A hatch under a model vehicle's nose is held by two posts and two spring clips of 1 mm wire, pulled by hand. Each post stands on the edge of a 5 mm aluminium frame, in an M2.5 thread 9 mm deep. The hatch is 1.5 mm thick, lies on that edge, and passes over the post through a slot 4.6 mm wide and 5.4 mm long. It weighs about 55 g and hangs from the posts; allow 10 N along each for knocks. Grit and daily handling are normal. The yearly need is 200.

The post is turned from stainless 303, threaded and parted off in one bar job. It resists grit and the rubbing of the clip.

The head is 4 mm across, which stays within the 5 mm frame edge and leaves 0.3 mm a side in the hatch's slot. It is 5 mm high, and its last millimetre tapers to 3 mm to lead the hatch on.

The clip's 1.2 mm cross hole is centred 2.3 mm up. Its lower edge is then 0.2 mm above the hatch, so the wire goes in freely and the hatch can hardly rattle.

Below the head are a 1 mm undercut and 4 mm of M2.5 thread, so the shoulder seats flat. The undercut is 1.8 mm across: 10 N on 2.5 mm² is 4 MPa. A 1 x 1 mm slot in the top takes a screwdriver.

The part in CadQuery (millimetres):

```python
"""Clip post."""

import cadquery as cq

EDGE = 0.3  # lead-in on turned edges
NECK_EDGE = 0.1  # on the narrow shoulder above the shank
CLIP_POST = [(2.5, -5), (2.5, -1), (1.8, -1), (1.8, 0), (4, 0), (4, 4), (3, 5)]
CLIP_HOLE_Z = 2.3
CLIP_SLOT = (1, 1)

top = CLIP_POST[-1][1]
profile = [(0, CLIP_POST[0][1]), *[(d / 2, z) for d, z in CLIP_POST], (0, top)]

post = (
    cq.Workplane("XZ")
    .polyline(profile)
    .close()
    .revolve(360, (0, 0, 0), (0, 1, 0))
)

# square outer corners broken
post = post.faces("<Z").edges().chamfer(EDGE)
post = (
    post.edges("%CIRCLE")
    .filter(lambda e: e.radius() > 1.9 and abs(e.Center().z) < 0.01)
    .chamfer(EDGE)
)
post = (
    post.edges("%CIRCLE")
    .filter(lambda e: e.radius() > 1.2 and abs(e.Center().z + 1) < 0.01)
    .chamfer(NECK_EDGE)
)

cross_hole = (
    cq.Workplane("YZ")
    .center(0, CLIP_HOLE_Z)
    .circle(0.6)
    .extrude(2.5, both=True)
)
slot = (
    cq.Workplane("XY")
    .box(5, *CLIP_SLOT, centered=(True, True, False))
    .translate((0, 0, top - CLIP_SLOT[1]))
)  # for a screwdriver

result = post.cut(cross_hole).cut(slot)
```
